Needed 200 times a year: a frame that holds a bought tablet, 292 x 201 x 8.5 mm and 0.78 kg, at 39 degrees to the horizontal on the lid of a laboratory dispenser. The tablet goes in from above and is pressed forward by two screws in a flat 4 mm aluminium plate that closes the frame from behind; its display starts 16 mm in from either side and 13.5 mm above the lower edge, and its charging port is in the right edge, 75.5 mm above the lower edge, where a plug stands out 12 mm and its 3 mm lead turns back behind the tablet. Users raise the whole lid by the frame's lower edge with up to 20 N, and wipe it with 70% ethanol. The lid opens by 60 degrees, which tips the frame's open end 21 degrees below the horizontal; a hook screwed to the plate then holds the tablet's top edge.

The tablet is held in a groove behind narrow lips, which is an undercut on three sides. Printing in nylon powder forms it without a tool, and 200 a year would not pay for a mould with slides. Paint closes the surface for wiping.

The groove is 9 mm deep for the 8.5 mm tablet, and 1.5 mm wider than it. The lips are 1.5 mm thick and cover 2.5 mm at the sides and 1 mm below, well short of the display. The screws behind press the tablet against them, which takes up the play.

The groove's width allows for the process. Powder printing holds about 0.3%, here 0.9 mm, and paint takes another 0.1 mm, so with only 0.8 mm of play a frame at the low limit would be 0.2 mm too narrow for the tablet. At 293.5 mm, the groove still leaves the tablet 0.5 mm there. In a frame of nominal size, a tablet pushed to one side keeps 1.75 mm of lip over its other edge.

The frame is 133 mm high and open at the top, so the tablet slides in. With the lid shut, the 6 mm lower wall carries its weight along the slope, 7.7 N x sin 39° = 4.8 N, and gives the hand an edge.

On the right a bulge covers the plug. It leaves 22 mm beside the tablet, 10 mm more than the plug needs, for the lead's turn. Seven pilot holes in the rim take the plate's screws.

The part in OpenSCAD (millimetres):

```openscad
// Cradle, lying on its back: z = 0 is the front face, and y runs up the slope from the frame's lower edge.

$fn = 96;

TABLET = [292, 201, 8.5];
CRADLE = [304, 133, 14];
BULGE = [19, 35, 117];  // width, then from y to y
RIM = 6;
LIP = 1.5;
RIM_SCREWS = [
    for (x = [-149, 149], y = [25, 124]) [x, y],
    for (x = [-90, 0, 90]) [x, 3]
];
CHAMFER = 0.5;
BULGE_R = 5;
eps = 0.01;

// Centred on x, from y = 0 up
module rounded_rectangle(width, length, r) {
    translate([-width / 2, 0])
        offset(r) offset(delta = -r) square([width, length]);
}

module body_outline() {
    hull()
        for (side = [-1, 1]) {
            translate([side * (CRADLE[0] / 2 - 10), 10]) circle(10);
            translate([side * (CRADLE[0] / 2 - 3), CRADLE[1] - 3]) circle(3);
        }
}

// Reaches into the body
module bulge_outline() {
    hull() {
        translate([CRADLE[0] / 2 - BULGE_R, BULGE[1]])
            square([1, BULGE[2] - BULGE[1]]);
        for (y = [BULGE[1] + BULGE_R, BULGE[2] - BULGE_R])
            translate([CRADLE[0] / 2 + BULGE[0] - BULGE_R, y]) circle(BULGE_R);
    }
}

// Convex outline, extruded down from z = 0 with its top edge chamfered
module chamfered_block() {
    translate([0, 0, -CRADLE[2]])
        hull() {
            linear_extrude(CRADLE[2] - CHAMFER) children();
            linear_extrude(CRADLE[2]) offset(delta = -CHAMFER) children();
        }
}

// Inner corner between body and bulge, around the fillet's axis
module bulge_fillet() {
    size = BULGE_R + 2;
    difference() {
        translate([-size, 0, -CRADLE[2]]) cube([size, size, CRADLE[2]]);
        translate([0, 0, -CRADLE[2] - eps])
            cylinder(h = CRADLE[2] + 2 * eps, r = BULGE_R);
        translate([0, 0, -CHAMFER])
            cylinder(h = CHAMFER + eps, r1 = BULGE_R, r2 = BULGE_R + CHAMFER + eps);
    }
}

module cradle_block() {
    chamfered_block() body_outline();
    chamfered_block() bulge_outline();
    translate([CRADLE[0] / 2 + BULGE_R, (BULGE[1] + BULGE[2]) / 2, 0])
        for (m = [0, 1])
            mirror([0, m, 0])
                translate([0, -(BULGE[2] - BULGE[1]) / 2 - BULGE_R, 0])
                    bulge_fillet();
}

module opening_outline() {
    translate([0, RIM + 1]) rounded_rectangle(TABLET[0] - 5, TABLET[1], 3);
}

// Straight through, with a flare at the top for the rim's inner chamfer
module opening() {
    translate([0, 0, -CRADLE[2] - eps])
        linear_extrude(CRADLE[2] + 2 * eps) opening_outline();
    hull() {
        translate([0, 0, -CHAMFER]) linear_extrude(eps) opening_outline();
        linear_extrude(eps) offset(delta = CHAMFER) opening_outline();
    }
}

difference() {
    cradle_block();
    opening();

    // the tablet's groove, with play for the print's tolerance and the paint
    translate([0, RIM, -LIP - TABLET[2] - 0.5])
        linear_extrude(TABLET[2] + 0.5)
            rounded_rectangle(TABLET[0] + 1.5, TABLET[1], 6);

    // plug room
    translate([TABLET[0] / 2 - 3, BULGE[1] + 4, -CRADLE[2] - eps])
        cube([
            (CRADLE[0] - TABLET[0]) / 2 + BULGE[0],
            BULGE[2] - BULGE[1] - 8,
            CRADLE[2] - LIP + eps
        ]);

    // pilot holes for the rim screws, from behind
    for (p = RIM_SCREWS)
        translate([p[0], p[1], -CRADLE[2] - eps])
            cylinder(h = 8 + eps, r = 0.85);
}
```
